The carrier holds the driven axle of a small robot and swivels endlessly about an upright 2.5 mm steel shaft, which turns inside it. All heights are from the axle's centreline, where the two axes cross. The axle is 2.5 mm; its gear, spacer and collar are 19.1 long together and need 0.3 of end float. A bevel gear 12.9 across sits on the upright shaft up to height 7.9. A cap closes the carrier from below at height 0, with 2.9 mm holes 12.3 before and behind the shaft. The wheels' inner faces are 24.6 apart. A fixed collar hangs down to 10.0 with a bore of 10.25, narrowing to 7.4 above 16.2. A 6 mm washer, 0.5 thick, lies under the fixed face at 17.6 and passes 2.3 N. Swivel drag must stay small. 200,000 a year.

Both bevels must stay in mesh while the carrier swivels, so one moulding should locate both shafts. The axle lies in half-round seats of 2.65 mm in the side walls. The upright shaft runs in a sleeve of the same bore, 9.1 mm long, that starts right above its gear. Swivelling on the thin shaft, and not on a large ring, also keeps the friction radius small.

The sleeve is 6.4 mm outside, to pass the 7.4 mm opening, and its end at 17.1 bears on the washer. The pressure there is about 2.3 N / 21 mm² = 0.11 MPa, which greased ABS takes easily.

The body is an inverted cup, 23 mm wide to clear both wheels by 0.8, with 1.8 mm side walls that leave 19.4 between them for the gear set. Its roof ends at 9.5, half a millimetre under the fixed collar. Two bosses take the cap's tapping screws. Everything draws along the upright axis.

CAD program (CadQuery, mm):

```python
"""Turret carrier."""

import math
import cadquery as cq

THIN = 1.5
CORE_DRAFT = 0.6
LEAD = 0.3  # lead-in of bores and spigots
RUN = 0.15  # play of a steel pin in a moulded bearing; all are greased, and none in ABS runs over 220 rpm
BOSS_D = 5.6
PILOT_D = 2.05
WELL_Z = 31.6
WHEEL_D = 28
AXLE_Z = WHEEL_D / 2
SHAFT_D = 2.5
CARRIER_R, CARRIER_W, CARRIER_H, CARRIER_SIDE = 18, 23, 9.5, 1.8
SLEEVE_D, CAP_SCREW_Y = 6.4, 12.3
WASHER_T = 0.5
SLEEVE_TOP = WELL_Z - WASHER_T - AXLE_Z


def lean(height, draft=CORE_DRAFT):
    return abs(height) * math.tan(math.radians(draft))


def carrier_outline(grow=0, side=0):
    return (
        cq.Sketch()
        .circle(CARRIER_R + grow)
        .rect(CARRIER_W + 2 * side, 3 * CARRIER_R, mode="i")
        .vertices()
        .fillet(2.5 + grow)
    )


def turned(points):
    """Revolves a (radius, height) profile about z."""
    return cq.Workplane("XZ").polyline(points).close().revolve(360, (0, 0), (0, 1))


def post(d, z0, z1, draft=CORE_DRAFT, lead=0):
    """A round boss that is d across at its free end, z1."""
    way = math.copysign(lead, z1 - z0)
    end = [(d / 2 + lean(lead, draft), z1 - way), (d / 2 - lead, z1)] if lead else [(d / 2, z1)]
    return turned([(0, z0), (d / 2 + lean(z1 - z0, draft), z0), *end, (0, z1)])


def bore(d, z0, z1, lead=LEAD, draft=0):
    """A pin hole with a lead-in at its mouth, z0; with draft it narrows from there."""
    way = math.copysign(lead, z1 - z0)
    return turned([(0, z0), (d / 2 + lead, z0), (d / 2, z0 + way), (d / 2 - lean(z1 - z0 - way, draft), z1), (0, z1)])


def make_turret_carrier():
    roof = CARRIER_H - THIN
    body = cq.Workplane("XY").placeSketch(carrier_outline()).extrude(CARRIER_H, taper=CORE_DRAFT)
    hollow = (
        cq.Workplane("XY")
        .placeSketch(carrier_outline(-THIN, -CARRIER_SIDE))
        .extrude(roof, taper=CORE_DRAFT)
    )
    body = body.cut(hollow)
    # The sleeve swivels on the steel shaft right above its bevel, so this one piece locates both bevels; its end carries the robot through the washer
    body = body.union(post(SLEEVE_D, CARRIER_H, SLEEVE_TOP, lead=LEAD))
    body = body.cut(bore(SHAFT_D + RUN, roof, SLEEVE_TOP))
    for y in (-CAP_SCREW_Y, CAP_SCREW_Y):
        body = body.union(post(BOSS_D, roof, 0).translate((0, y, 0)))
        body = body.cut(bore(PILOT_D, 0, roof, draft=CORE_DRAFT).translate((0, y, 0)))
    # A round seat along x
    notch = cq.Workplane("YZ").circle((SHAFT_D + RUN) / 2).extrude(CARRIER_W, both=True)
    return body.cut(notch)


result = make_turret_carrier()
```
